At the front of the robot's wrist, one piece has to hold the last motor and centre the last reducer on it.

Datum is the wrist's nose face, forward positive. The aluminium nose is 73 mm outside, with a 55 mm bore and twelve M3 threads on a 64 mm circle. The motor hangs inside: face at −2 mm, 30 mm pilot, four M3 threads on 46 mm. The reducer is 70 mm in diameter with its back at 6.3 mm. Its twelve long screws go on into the nose, and a 3 mm pin at radius 32 mm clocks it. Its cam spins 1.7 mm ahead of that back, so nothing may stick out there.

Peak torque is 33 Nm, with 22 Nm of tilting. The wrist has no earth lead of its own: it is earthed through the motor and this piece. 300 a year.

Everything here is concentric, so it is a turned disc, finished in two chuckings and then drilled. Mild steel, blackened, still conducts, which makes the earth path from motor to wrist.

A spigot of 54.96 mm, 2 mm long, centres it in the nose. The motor's pilot sits in a 30 mm bore. On the front a rim 2 mm high surrounds the reducer in a 70 mm seat. The rim follows the nose's 73 mm outside.

Between motor and reducer the disc is 8.3 mm thick. The motor's screw heads are sunk by 3.2 mm, just below the face and clear of the cam, which leaves 5.1 mm of steel under them. The reducer's twelve screws pass through and clamp all three parts. At peak torque each sees 33 / 0.032 / 12 = 86 N sideways. A reamed hole holds the clocking pin, which goes on into the nose.

CAD program (build123d, mm):

```python
"""J6 motor plate."""

import math
from dataclasses import dataclass, field, replace
from build123d import *

PITCH = {3: 0.5, 4: 0.7, 5: 0.8, 6: 1, 8: 1.25, 10: 1.5, 12: 1.75, 16: 2}
CLEARANCE = {3: 3.4, 4: 4.5, 5: 5.5, 6: 6.6, 8: 9, 10: 11, 16: 18}
COUNTERBORE = {3: 6.2, 4: 8, 5: 10, 6: 11, 8: 14, 10: 17.5}
DRILL_POINT = 140
ALLOWANCE = 5
PLAY = 0.04
LEAD = 0.5  # lead-in chamfer
PRESS = 0.02  # off the hole of a pressed m6 pin


def sign(side):
    return -1 if side[0] == "-" else 1


def opposite(side):
    return ("+" if side[0] == "-" else "-") + side[1]


def point(side, height, at=(0, 0)):
    u, v = at
    return Vector({"X": (height, u, v), "Y": (u, height, v), "Z": (u, v, height)}[side[-1]])


def on(side, height, at=(0, 0)):
    """A place on a face, with its z pointing to that side."""
    return Plane(point(side, height, at), point(side, 0, (1, 0)), point(side, sign(side))).location


def polar(radius, angle, about=(0, 0)):
    return about[0] + radius * math.cos(math.radians(angle)), about[1] + radius * math.sin(math.radians(angle))


def circle(d, count, start=0, about=(0, 0)):
    return tuple(polar(d / 2, start + 360 * k / count, about) for k in range(count))


@dataclass(frozen=True)
class Flat:
    """A face milled to a level, over a box (u0, v0, u1, v1) that has air all round it."""
    name: str
    side: str
    level: float
    box: tuple
    stock: float = ALLOWANCE


@dataclass(frozen=True)
class Pocket:
    """A pocket, window or slot with round corners."""
    name: str
    side: str
    face: float
    floor: float
    box: tuple
    radius: float


@dataclass(frozen=True)
class Track:
    """A slot along an arc, between two angles."""
    name: str
    side: str
    face: float
    floor: float
    at: tuple
    radius: float
    angles: tuple
    width: float

    def plan(self, wall=0):
        with BuildSketch() as sketch:
            with BuildLine(mode=Mode.PRIVATE):
                middle = CenterArc(self.at, self.radius, self.angles[0], self.angles[1] - self.angles[0])
            SlotArc(middle, self.width + 2 * wall)
        return sketch.sketch


@dataclass(frozen=True)
class Contour:
    """The outside of a sketch, milled from a face down to a floor; stock: the most that stands round it."""
    name: str
    side: str
    face: float
    floor: float
    sketch: object
    stock: float
    cutter: float


@dataclass(frozen=True)
class Bore:
    """A round seat; one with a lead-in chamfer is an H7 fit. opened: the hole that is there before."""
    name: str
    side: str
    face: float
    floor: float
    d: float
    at: tuple = (0, 0)
    opened: float = 0
    lead: float = 0


@dataclass(frozen=True)
class Moat:
    """A round recess about an island that is left standing."""
    name: str
    side: str
    face: float
    floor: float
    d: float
    island: float
    at: tuple = (0, 0)


@dataclass(frozen=True)
class Holes:
    """A pattern of holes of one kind: "drill", "tap", "ream" or "flat" (flat-bottomed). sink: a counterbore's diameter and depth; frame: that of a slanted face."""
    name: str
    side: str
    face: float
    points: tuple
    d: float
    depth: float
    kind: str = "drill"
    through: bool = False
    sink: tuple = (0, 0)
    fine: float = 0
    frame: Location = field(default_factory=Location)

    @property
    def pitch(self):
        return self.fine or PITCH[self.d]

    @property
    def drill(self):
        return round({"tap": lambda: math.ceil(round((self.d - self.pitch) * 10, 6)) / 10, "ream": lambda: round(self.d - 0.2, 1)}.get(self.kind, lambda: self.d)(), 2)

    @property
    def sized(self):
        """How deep the hole has its full size."""
        return self.depth + (0 if not self.through else 2 * self.pitch + 0.2 if self.kind == "tap" else 0.5)

    @property
    def drilled(self):
        return self.sized + (2 * self.pitch if self.kind == "tap" else 0.5 if self.kind == "ream" else 0)

    @property
    def tip(self):
        return self.drilled + (0 if self.kind == "flat" else self.drill / 2 / math.tan(math.radians(DRILL_POINT / 2)))

    @property
    def mouths(self):
        return [self.frame * on(self.side, self.face, at) for at in self.points]

    @property
    def seats(self):
        """Where the screws' heads bear."""
        return [mouth * Pos(0, 0, -self.sink[1]) for mouth in self.mouths]

    @property
    def threads(self):
        ends = self.face, self.face - sign(self.side) * self.depth
        return [{"male": False, "d": self.d, "pitch": self.pitch, "from": list(point(self.side, ends[0], at)), "to": list(point(self.side, ends[1], at))} for at in self.points]


def tapped(name, side, face, points, size, depth, through=False, fine=0):
    return Holes(name, side, face, tuple(points), size, depth, "tap", through, fine=fine)


def cleared(name, side, face, points, size, depth, sunk=0):
    return Holes(name, side, face, tuple(points), CLEARANCE[size], depth, through=True, sink=(COUNTERBORE[size], sunk) if sunk else (0, 0))


def reamed(name, side, face, points, d, depth, through=False):
    return Holes(name, side, face, tuple(points), d, depth, "ream", through)


@dataclass(frozen=True)
class Dowel:
    """Pins that clock a joint: pressed into a face that looks to a side, and a slip fit in the piece that meets it."""
    name: str
    side: str
    face: float
    points: tuple
    d: float
    length: float
    sunk: float
    through: bool = False

    @property
    def foot(self):
        return self.face - sign(self.side) * self.sunk

    @property
    def places(self):
        return [on(self.side, self.foot, at) for at in self.points]

    @property
    def seat(self):
        return reamed(self.name, self.side, self.face, self.points, self.d - PRESS, self.sunk, self.through)

    @property
    def socket(self):
        return reamed(self.name, opposite(self.side), self.face, self.points, self.d, self.length - self.sunk + 1)

    def seat_in(self, thickness):
        """The seat in a flange that the pin stands out of at both ends."""
        return replace(self.seat, depth=thickness, through=True)

    def far_socket(self, face):
        return reamed(self.name, self.side, face, self.points, self.d, abs(face - self.foot) + 1)


@dataclass(frozen=True)
class Diamond(Dowel):
    """Pins beside a pilot or a round dowel, relieved along the line to it so that the distance may scatter. way: that line, where it doesn't run to the axis."""
    way: tuple = ()

    @property
    def shank(self):
        """The round part ends below the face."""
        return self.sunk - LEAD

    @property
    def places(self):
        return [Plane(point(self.side, self.foot, at), point(self.side, 0, self.way or at), point(self.side, sign(self.side))).location for at in self.points]


def level(axis, height):
    return {"X": Plane.YZ.offset(height), "Y": Plane.XZ.offset(-height), "Z": Plane.XY.offset(height)}[axis[-1]]


def outline(*corners):
    """A sketch through corners (u, v), or (u, v, radius) where they are rounded."""
    with BuildSketch() as sketch:
        with BuildLine():
            Polyline(*(corner[:2] for corner in corners), close=True)
        make_face()
        for u, v, radius in (corner for corner in corners if len(corner) == 3):
            fillet(sketch.vertices().sort_by_distance((u, v, 0))[0], radius)
    return sketch.sketch


def panel(box, radius=0):
    """A rectangle (u0, v0, u1, v1) with round corners, or a slot if the radius is half its width."""
    width, height = box[2] - box[0], box[3] - box[1]
    with BuildSketch() as sketch:
        with Locations(((box[0] + box[2]) / 2, (box[1] + box[3]) / 2)):
            if not radius:
                Rectangle(width, height)
            elif 2 * radius > min(width, height) - 1e-6:
                SlotOverall(max(width, height), min(width, height), rotation=90 * (height > width))
            else:
                RectangleRounded(width, height, radius)
    return sketch.sketch


def prism(sketch, axis, start, end, draft=0, mode=Mode.ADD):
    """Extrudes a sketch along an axis; with draft it narrows toward the end."""
    way = point(axis, 1 if end > start else -1)
    faces = [face if face.normal_at().dot(way) > 0 else -face for face in (level(axis, start) * sketch).faces()]
    extrude(faces, abs(end - start), dir=way, taper=draft, mode=mode)


def turned(profile, axis="Z", at=(0, 0), mode=Mode.ADD):
    """Revolves a profile of (diameter, height) or (diameter, height, corner radius) about an axis."""
    centre, way, out = point(axis, 0, at), point(axis, 1), point(axis, 0, (1, 0))
    half = outline(*((corner[0] / 2, *corner[1:]) for corner in profile))
    revolve((Plane(centre, out, out.cross(way)) * half).faces(), Axis(centre, way), mode=mode)


def steps(bore, start, *lands):
    """The profile of a stepped ring or shaft: each land is (diameter, where it ends)."""
    profile, height = [(bore, start)], start
    for d, end in lands:
        profile += [(d, height), (d, end)]
        height = end
    return profile + [(bore, height)]


def machine(*features):
    """Cuts features from the part that is being built."""
    for feature in features:
        side, out = feature.side, sign(feature.side)
        if isinstance(feature, Flat):
            prism(panel(feature.box), side, feature.level, feature.level + out * feature.stock, mode=Mode.SUBTRACT)
        elif isinstance(feature, Pocket):
            prism(panel(feature.box, feature.radius), side, feature.floor, feature.face, mode=Mode.SUBTRACT)
        elif isinstance(feature, Track):
            prism(feature.plan(), side, feature.floor, feature.face, mode=Mode.SUBTRACT)
        elif isinstance(feature, Contour):
            with BuildSketch(mode=Mode.PRIVATE) as waste:
                offset(feature.sketch, feature.stock + 1)
                add(feature.sketch, mode=Mode.SUBTRACT)
            prism(waste.sketch, side, feature.floor, feature.face, mode=Mode.SUBTRACT)
        elif isinstance(feature, Bore):
            mouth = [(feature.d, feature.face - out * feature.lead)] if feature.lead else []
            turned([(0, feature.floor), (feature.d, feature.floor), *mouth, (feature.d + 2 * feature.lead, feature.face), (0, feature.face)], side, feature.at, Mode.SUBTRACT)
        elif isinstance(feature, Moat):
            turned(steps(feature.island, feature.floor, (feature.d, feature.face)), side, feature.at, Mode.SUBTRACT)
        else:
            lands = [(feature.sink[0], -feature.sink[1])] * bool(feature.sink[1]) + [(feature.d, -feature.sized)] + [(feature.drill, -feature.drilled)] * (feature.drilled > feature.sized)
            with BuildPart(mode=Mode.PRIVATE) as hole:
                turned(steps(0, 0, *lands)[:-1] + [(0, -feature.tip)])
            with Locations(*feature.mouths):
                add(hole.part, mode=Mode.SUBTRACT)


@dataclass(frozen=True)
class Servo:
    """Flange face at z = 0, shaft toward +z, sockets toward +x. ends: where flange, stator, brake and encoder end; low: its plugs lie flat, and their leads leave along it."""
    rating: str
    frame: float
    corner: float
    pilot: tuple
    bolt_circle: float
    bolt: int
    ends: tuple
    cap: float
    shaft: tuple
    key: tuple
    socket: tuple
    sockets: tuple
    grams: float
    end_thread: tuple = ()
    tapped_flange: bool = False
    low: bool = False

    def bolts(self, at=(0, 0), turn=0):
        return circle(self.bolt_circle, 4, 45 + turn, at)

    @property
    def holes(self):
        if not self.tapped_flange:
            return cleared("flange holes", "-Z", -self.ends[0], self.bolts(), self.bolt, self.ends[0])
        return tapped("flange threads", "+Z", 0, self.bolts(), self.bolt, self.ends[0] - 2.2 * PITCH[self.bolt], through=True)

    @property
    def shaft_thread(self):
        return tapped("shaft thread", "+Z", self.shaft[1], [(0, 0)], *self.end_thread)

    @property
    def plugs(self):
        """The ends of the power plug, which also feeds the brake, and of the encoder plug."""
        return [((self.frame if back < self.ends[2] else self.cap) / 2 + self.socket[1], 0, -back) for back in self.sockets]


SERVO_100 = Servo("100 W 220 V 1 A, 0.32 Nm", 40, 26, (30, 2.5), 46, 3, (6, 62, 94, 110), 36, (8, 25), (3, 1.2), (10, 5), (20, 102), 700, (3, 7), tapped_flange=True, low=True)
WAVE_D = 70
WAVE_CASE_BOLTS = circle(64, 12, 15)
WAVE_CASE_PIN = (32, 0)
WAVE_PLATE = 6.3
NOSE_D = 73
NOSE_END = 50
NOSE_BORE = 55
J6_MOTOR_FACE, J6_PLATE_END = NOSE_END - 2, NOSE_END + WAVE_PLATE
J6_CASE_DOWEL = Diamond("J6 case dowel", "+X", J6_PLATE_END, (WAVE_CASE_PIN,), 3, 16, 12)  # through the motor plate


def seat(d, mouth, floor):
    """The profile of a bore from its mouth, with the lead-in."""
    return [(d + 2 * LEAD, mouth), (d, mouth + math.copysign(LEAD, floor - mouth)), (d, floor)]


def spigot(d, tip, shoulder):
    """The profile of a land from its tip, with the lead-in."""
    return [(d - 2 * LEAD, tip), (d, tip + math.copysign(LEAD, shoulder - tip)), (d, shoulder)]


@dataclass(frozen=True)
class Round:
    """A turned piece: its outside and its bore, each as (diameter, z) from the top down."""
    outside: list
    bore: list

    @property
    def profile(self):
        return self.outside + self.bore[::-1]


J6_PLATE_BACK, J6_RIM = J6_MOTOR_FACE - NOSE_END, WAVE_PLATE + 2
J6_PLATE = Round(
    [(NOSE_D, J6_RIM), (NOSE_D, 0), *spigot(NOSE_BORE - PLAY, J6_PLATE_BACK, 0)[::-1]],
    [*seat(WAVE_D, J6_RIM, WAVE_PLATE), (SERVO_100.pilot[0], WAVE_PLATE), *seat(SERVO_100.pilot[0], J6_PLATE_BACK, 0)[1::-1]])
J6_MOTOR_HOLES = cleared("motor screws", "+Z", WAVE_PLATE, SERVO_100.bolts(), 3, WAVE_PLATE - J6_PLATE_BACK, sunk=3.2)
J6_PLATE_CUTS = (J6_MOTOR_HOLES, cleared("reducer screws", "+Z", WAVE_PLATE, WAVE_CASE_BOLTS, 3, WAVE_PLATE), replace(J6_CASE_DOWEL, side="+Z", face=WAVE_PLATE).seat_in(WAVE_PLATE))


def turned_piece(shape, *cuts):
    with BuildPart() as piece:
        turned(shape.profile)
        machine(*cuts)
    return piece.part


def at(frame, x=0, y=0, z=0):
    return [round(value, 4) for value in (frame * Pos(x, y, z)).position]


result = turned_piece(J6_PLATE, *J6_PLATE_CUTS)
```
